Chips must not fall into the wedge drive of a small pneumatic gripper, and this part closes the opening above it. The opening is a slot 6.8 mm wide along X in the head's flat top, which is 24 mm deep in Y with its edges rounded by 1 mm. Two M2.5 threads sit at Y ±7 mm from the centre, with mouths chamfered to 3.1 mm, 0.3 mm deep. Two jaws slide in the slot. With the jaws closed, their necks begin 4.75 mm from the centre, with tops 0.47 mm below the head's top; their raised pads begin at 9.5 mm. Opening moves each jaw outwards by 4 mm. A 1 mm wire must find no way in at any position. There is no load besides handling. Yearly quantity: 800.

The length follows from the open jaws: their necks then begin at 4.75 + 4 = 8.75 mm from the centre. A plate 17.5 mm long just reaches them, so the gap over the necks stays at 0.47 mm in every position. Closed, the pads still clear its ends by 0.75 mm.

It is 20 mm wide, to lie on the flat part of the head's top, with corners rounded by 2.5 mm.

Nothing loads it, so 1 mm stainless sheet is enough, laser-cut and needing no coating. The two holes are countersunk to 5 mm for slotted M2.5 screws. The heads' cones are longer than the sheet is thick, so the hole below the countersink is 3.8 mm wide and lets them pass through, 0.25 mm deep into the threads' chamfers. The heads stand 0.25 mm proud.

The part in build123d (millimetres):

```python
"""Cover plate."""

from build123d import *

COVER_L, COVER_W, COVER_T, COVER_R, COVER_SCREW_Y, COVER_HOLE = 17.5, 20, 1, 2.5, 7, 3.8
COVER_SINK_D = 5
SIDES = (1, -1)

with BuildPart() as cover:
    with BuildSketch():
        RectangleRounded(COVER_L, COVER_W, COVER_R)
    extrude(amount=COVER_T)
    with Locations(*[(0, side * COVER_SCREW_Y, COVER_T) for side in SIDES]):
        CounterSinkHole(COVER_HOLE / 2, COVER_SINK_D / 2, counter_sink_angle=90)

result = cover.part
```
